Cabinet doors turn on four removable pins, one at the head and one at the foot of each door. Datum: the face of the fixed steel plate that looks toward the door.

- The plate is 3 thick. Behind it is a welded M8 nut, 6.5 high, whose thread also reaches 0.9 into the plate.
- The door's plastic bush has a 6 mm bore. It lies from 1.5 to 5.5 beyond the datum at the foot, and from 2.5 to 6.5 at the head.
- Worst load: 500 N sideways at a head bush, when an open door is pushed against its stop.
- The pin is put in and taken out from behind the plate with a spanner. It must not work loose as the door swings.
- Dry room; the bush runs without grease. 1600 a year.

Bending decides the material. The shank begins 0.5 mm inside the plate's face and the middle of the head bush lies 4.5 mm beyond it, so 500 N acts on a 5 mm arm. On a 5.9 mm shank that is 124 MPa, well within what C45 carries.

The pin is turned from 13 mm hexagon bar. The bar's own flats, left 5 mm long, make the spanner head, so no milling is needed. At 1600 a year this suits a bar lathe.

An M8 thread fills the nut, and a 2 mm spring washer under the head is meant to keep it tight, which needs testing. The thread ends in a taper 11 mm from the head, inside the plate, so only smooth shank meets the bush, with 0.1 mm clearance.

The shank reaches 15.5 mm beyond the plate and ends in a 1 mm chamfer that finds the bush. Zinc plating protects it.

The model, in build123d:

```python
"""Pivot pin. Screwed through the plate's nut into the door's bush. Its shoulder lies on z = 0 and the shank points to +z, so the plate's face is at z = 11.5.
At the head, the thread runs out inside the spring washer."""

from build123d import *

PIN_AF = 13
PIN_HEAD = 5
PIN_THREAD = 8
PIN_THREAD_L = 11
PIN_D = 5.9
PIN_L = 27


def turned(*outline):
    with BuildPart() as part:
        with BuildSketch(Plane.XZ):
            Polygon(*outline, align=None)
        revolve(axis=Axis.Z)
    return part.part


r, tip = PIN_THREAD / 2, PIN_D / 2
with BuildPart() as pin:
    with BuildSketch():
        RegularPolygon(PIN_AF / 2, 6, major_radius=False)
    extrude(amount=-PIN_HEAD)
    add(turned((0, 0), (r, 0), (r, PIN_THREAD_L - r + tip), (tip, PIN_THREAD_L), (tip, PIN_L - 1), (tip - 1, PIN_L), (0, PIN_L)))

result = pin.part
```
